Between the top cell of a water electrolyzer stack and the copper plate above it, we need a sheet that passes 2,450 A upwards and closes the cell, except where fluids leave or enter; 50 a year. From the stack's centre (x right, y rear), O-rings in the 684 mm square frame below run along x = ±295 and y = ±279, and round a 608 mm square, while its manifolds are 14 mm wide at y = ±294 for water and oxygen and 6 mm wide at x = ±289 for hydrogen. Bushes with a 16 mm bore stand above at x = ±58.5, ±175.5 and ±292.5 on the first and y = ±117 on the second, in 32.5 mm holes in the copper, and seal between diameters 20.4 and 28.4. Forty-four 20 mm sleeves pass at 58.5 mm pitch round a 643.5 mm square, and 20 mm guide pins at (-234, -321.75) and (117, 321.75). Fluids reach 80 °C and 30 bar, 43 at proof.

This sheet has to carry current, seal on both faces and stand hot water with oxygen in it. It is titanium grade 2, laser cut, with its burrs taken off by electropolishing so that they can't cut a seal. It has no coating, so the resistance that oxide adds at the contacts is to be tested.

The thickness comes from the 32.5 mm holes in the copper. The frame's seals run beneath them, and there only this sheet backs them. At 2 mm it bends an eighth as far as 1 mm would.

Each opening is 16 mm long, like the bush's bore, but only as wide as the manifold. A round 16 mm hole at x = 289 would reach 297 and cut across the seal at 295. The bush's ring still has 2.2 mm of land inside it.

The outline is the frame's 684 mm square. Holes of 20.3 mm locate the sheet on the pins, and 21 mm holes clear the sleeves.

CAD program (build123d, mm):

```python
"""Upper terminal plate. Under each riser it has an opening as wide as the manifold."""

from build123d import *

BOLTS_A_SIDE, BOLT_PITCH = 12, 58.5
BOLT_RING = (BOLTS_A_SIDE - 1) * BOLT_PITCH / 2
SLEEVE_HOLE = 21
TAB_W, TAB_REACH, TAB_R, TAB_ROOT_R = 560, 455, 25, 10
CELL_W = 684
CELL_R = 20
UPPER_TERMINAL_T = 2  # backs the top cell's seals across the holes for the bushes
PIN_HOLE = 20.3
WATER_MANIFOLD, WATER_SLOT_W = 294, 14
WATER_SLOTS, WATER_SLOT_L, WATER_SLOT_PITCH = 6, 95, 101
GAS_MANIFOLD, GAS_SLOT_W, GAS_SLOT_L = 289, 6, 60
RISER_D = 16
TIE_W = 7  # ties cross a frame's manifolds where their wall parts hydrogen from water
PORT_PITCH, GAS_PORT_Y = 2 * BOLT_PITCH, 2 * BOLT_PITCH


def row(count, pitch, about=(0,)):
    """Evenly spaced places about each of the given middles."""
    return [middle + (i - (count - 1) / 2) * pitch for middle in about for i in range(count)]


BOLT_ROW = row(BOLTS_A_SIDE, BOLT_PITCH)
BOLTS = [(x, y) for y in BOLT_ROW for x in BOLT_ROW if BOLT_RING in (abs(x), abs(y))]
PINS = [(-4 * BOLT_PITCH, -BOLT_RING), (2 * BOLT_PITCH, BOLT_RING)]  # the layers go on one way only
WATER_PORT_X, WATER_SLOT_X = row(WATER_SLOTS, PORT_PITCH), row(WATER_SLOTS, WATER_SLOT_PITCH)
GAS_SLOT_Y = (-GAS_PORT_Y, GAS_PORT_Y)
PORTS = [(x, side * WATER_MANIFOLD, (0, side, 0)) for side in (-1, 1) for x in WATER_PORT_X] + [
    (side * GAS_MANIFOLD, y, (side, 0, 0)) for side in (1, -1) for y in GAS_SLOT_Y]
RISERS = [(x, y) for x, y, _ in PORTS]


def slots(length, middles, ties):
    """Middle and length of each opening that the ties leave of a row of manifolds."""
    ends = sorted(row(2, length, middles) + row(2, TIE_W, ties))
    return [((start + end) / 2, end - start) for start, end in zip(ends[::2], ends[1::2])]


def cut_water_manifolds(ties=()):
    """The water slots, in the sketch that is being drawn."""
    for x, length in slots(WATER_SLOT_L, WATER_SLOT_X, ties):
        with Locations((x, -WATER_MANIFOLD), (x, WATER_MANIFOLD)):
            SlotOverall(length, WATER_SLOT_W, mode=Mode.SUBTRACT)


def cut_gas_manifolds(ties=()):
    """The hydrogen slots, in the sketch that is being drawn."""
    for y, length in slots(GAS_SLOT_L, GAS_SLOT_Y, ties):
        with Locations((-GAS_MANIFOLD, y), (GAS_MANIFOLD, y)):
            SlotOverall(length, GAS_SLOT_W, rotation=90, mode=Mode.SUBTRACT)


def layer_sketch(width, radius, risers=0, manifolds=False, tab=False, water_ties=(), gas_ties=()):
    """Outline of a clamped layer, with its holes for the tie bolts and guide pins."""
    with BuildSketch() as layer:
        RectangleRounded(width, width, radius)
        if tab:
            Rectangle(TAB_W, TAB_REACH, align=(Align.CENTER, Align.MAX))
            fillet(layer.vertices().sort_by_distance((0, 0, 0))[:2], TAB_ROOT_R)
            fillet(layer.vertices().group_by(Axis.Y)[0], TAB_R)
        with Locations(*BOLTS):
            Circle(SLEEVE_HOLE / 2, mode=Mode.SUBTRACT)
        with Locations(*PINS):
            Circle(PIN_HOLE / 2, mode=Mode.SUBTRACT)
        if risers:
            with Locations(*RISERS):
                Circle(risers / 2, mode=Mode.SUBTRACT)
        if manifolds:
            cut_water_manifolds(water_ties)
            cut_gas_manifolds(gas_ties)
    return layer.sketch


with BuildPart() as plate:
    extrude(layer_sketch(CELL_W, CELL_R), amount=UPPER_TERMINAL_T)
    with BuildSketch():
        with GridLocations(PORT_PITCH, 2 * WATER_MANIFOLD, WATER_SLOTS, 2):
            SlotOverall(RISER_D, WATER_SLOT_W)
        with GridLocations(2 * GAS_MANIFOLD, 2 * GAS_PORT_Y, 2, 2):
            SlotOverall(RISER_D, GAS_SLOT_W, rotation=90)
    extrude(amount=UPPER_TERMINAL_T, mode=Mode.SUBTRACT)

result = plate.part
```
